Design the sun and rain hood of a robot's camera head. Datum: tilt axis and centreline, head level; y forward, z up, in mm.

It goes on from behind, over a camera case ±85 wide, y 22 to 178, z 69 to 171. Its fixings are M4 threads at x ±88, z 99, in a flange facing back at y -66. A six-sided front plate, y 178 to 182, has foam round its edge for the hood to press on: 247 wide at z 64, 274 at z 128, 221 at z 196.

The lenses' fronts are at x ±46, y 167, z 137; keep the view clear to 30° up. Arms stand at x ±91 to ±111, back to y -38 and up to z 66, with round caps of 76 diameter on the axis, out to ±123.

The head tilts 72° up and 45° down, and pans about an upright axis at y 20. The neck under it has two roofs: an upper one 61 below the tilt axis, with corners 119 from the pan axis, and a lower one, 108 below at its front corners, which are 199 from the pan axis. Outdoors, -20 to +50 °C; 300 a year, light.

Weight matters, because the head has to be lifted about its axis, so this is a thin plastic shell. Forming would thin a box this deep and give no screw seats; I injection mould it in ABS, 3 mm thick.

It leaves the mould through its open front. The half-width grows by 6 mm over 251 mm and the roof rises 6 mm over 345 mm, about a degree or more on each face. The roof runs 76 mm past the front plate as a visor. Its edge is 61 mm above the lenses and 90 mm ahead, so from their middles they see up to 34°.

Two bosses run back from the flange, with tapered wells that let a long key reach the screws from behind. The lower edge passes just above the round caps, and a recess between the arms clears what stands there. I cut the rear corner back with slopes: at 72° up its lowest point is 100 mm below the axis, 8 mm above the neck's lower roof, but the back slope passes only 3 mm from the upper roof's corners. At 45° down the front's lower corners hang 104 mm below the axis, 4 mm above the lower roof.

Behind the arms the lower edge lies 40 mm above the axis. The back slopes in toward them there: with the edge 2 mm lower, its inside would be 0.2 mm from their backs, which is less than a moulding of this size can hold. At this height the gap is 2 mm.

CAD program (CadQuery, mm):

```python
"""Hood, in the robot's frame: z 0 is the floor, and the tilt axis lies at y -70, z 846."""

import cadquery as cq

SKIN = 3
INSIDE_R, ROOT_R = 1.5, 0.75  # in the mouldings: where two walls meet, and at the root of a boss
EAR_X = 91
TRAY_Z = 912
TRAY_REAR = -136
HOOD_TOP, HOOD_CREASE, HOOD_SIDE, HOOD_KNEE = (106, -165, 1038), (94, -217, 984), (132, -121, 974), (113.5, -109, 885)
HOOD_FRONT_TOP, HOOD_FRONT_SIDE = (111, 180, 1044), (138, 130, 974)
HOOD_SILL, HOOD_MOUTH, HOOD_SCREW = ((1, -112, 886), (1, 130, 899)), ((1, 130, 899), (1, 188, 1047)), (88, 945)  # the sill's back end is high enough to clear the ears' backs by 2
CLEARANCE = {3: 3.4, 4: 4.5, 5: 5.5, 6: 6.6, 8: 9}


def flip(point):
    return (-point[0], point[1], point[2])


def level(z):
    return ((1, 0, z), (1, 1, z))


def upright(y):
    return ((1, y, 0), (1, y, 1))


def facet_plane(corners, inside, inset=0):
    """The plane through three corners, or across the robot through two, looking away from the point inside."""
    a, b, c = [cq.Vector(*p) for p in [*corners, flip(corners[0])][:3]]
    out = (b - a).cross(c - a).normalized()
    if out.dot(cq.Vector(*inside) - a) > 0:
        out = out * -1
    return cq.Plane(a - out * inset, b - a, out)


def beyond(corners, inside, inset=0):
    """A block that covers everything outside a facet."""
    return cq.Workplane(facet_plane(corners, inside, inset)).rect(4000, 4000).extrude(4000)


def faceted(inside, facets, inset=0):
    """A convex body: a block round the point inside, cut back to each facet."""
    body = cq.Workplane("XY", origin=inside).box(1600, 1600, 1600)
    for corners in facets:
        for side in (corners, [flip(c) for c in corners]) if len(corners) == 3 else (corners,):
            body = body.cut(beyond(side, inside, inset))
    return body


def rounded(core, radius):
    """The core grown by the radius, with round edges."""
    shells = core.solids().val().shell([], radius).Shells()
    return cq.Workplane(obj=cq.Solid.makeSolid(max(shells, key=lambda s: s.Area())))


HOOD_MIDDLE = (0, 0, 970)
HOOD_FLANK, HOOD_SHOULDER, HOOD_BACK = (HOOD_SIDE, HOOD_FRONT_SIDE, HOOD_KNEE), (HOOD_TOP, HOOD_SIDE, HOOD_FRONT_SIDE), (HOOD_CREASE, HOOD_KNEE)


def hood_room(radius=0):
    facets = [(HOOD_TOP, HOOD_FRONT_TOP), HOOD_SHOULDER, HOOD_FLANK, (HOOD_TOP, HOOD_CREASE), (HOOD_TOP, HOOD_CREASE, HOOD_SIDE), (HOOD_CREASE, HOOD_SIDE, HOOD_KNEE), HOOD_BACK, level(876), upright(210)]
    core = faceted(HOOD_MIDDLE, facets, inset=radius)
    return rounded(core, radius) if radius else core


def hood_notch():
    """The recess between the ears."""
    return cq.Solid.makeLoft([
        cq.Wire.makePolygon([cq.Vector(-half, y, 860), cq.Vector(half, y, 860), cq.Vector(half, y, z), cq.Vector(-half, y, z)], close=True)
        for y, half, z in ((-100, EAR_X - 1, TRAY_Z - 1), (-160, EAR_X + 2, TRAY_Z + 2))
    ])


room = hood_room()
hood = rounded(room, SKIN).cut(hood_room(INSIDE_R))
for edge in (HOOD_SILL, HOOD_MOUTH):
    hood = hood.cut(beyond(edge, HOOD_MIDDLE))

# The screw bosses inside the back, and the wells that open them from outside.
seats = [cq.Location(cq.Plane((side * HOOD_SCREW[0], TRAY_REAR, HOOD_SCREW[1]), (1, 0, 0), (0, -1, 0))) for side in (-1, 1)]
for seat in seats:
    boss = cq.Workplane(obj=cq.Solid.makeCone(6.3, 7.3, 55).moved(seat)).intersect(room)
    hood = hood.union(boss)

# The edges where tapered bosses run into leaning walls.
hood = hood.faces("%CONE").edges().filter(lambda e: e.geomType() not in ("LINE", "CIRCLE")).fillet(ROOT_R)

for seat in seats:
    hood = hood.cut(cq.Workplane(obj=cq.Solid.makeCone(4.1, 5.1, 60).moved(seat * cq.Location((0, 0, SKIN)))))
    hood = hood.cut(cq.Workplane(obj=cq.Solid.makeCylinder(CLEARANCE[4] / 2, SKIN).moved(seat)))

result = hood.cut(cq.Workplane(obj=hood_notch()))
```
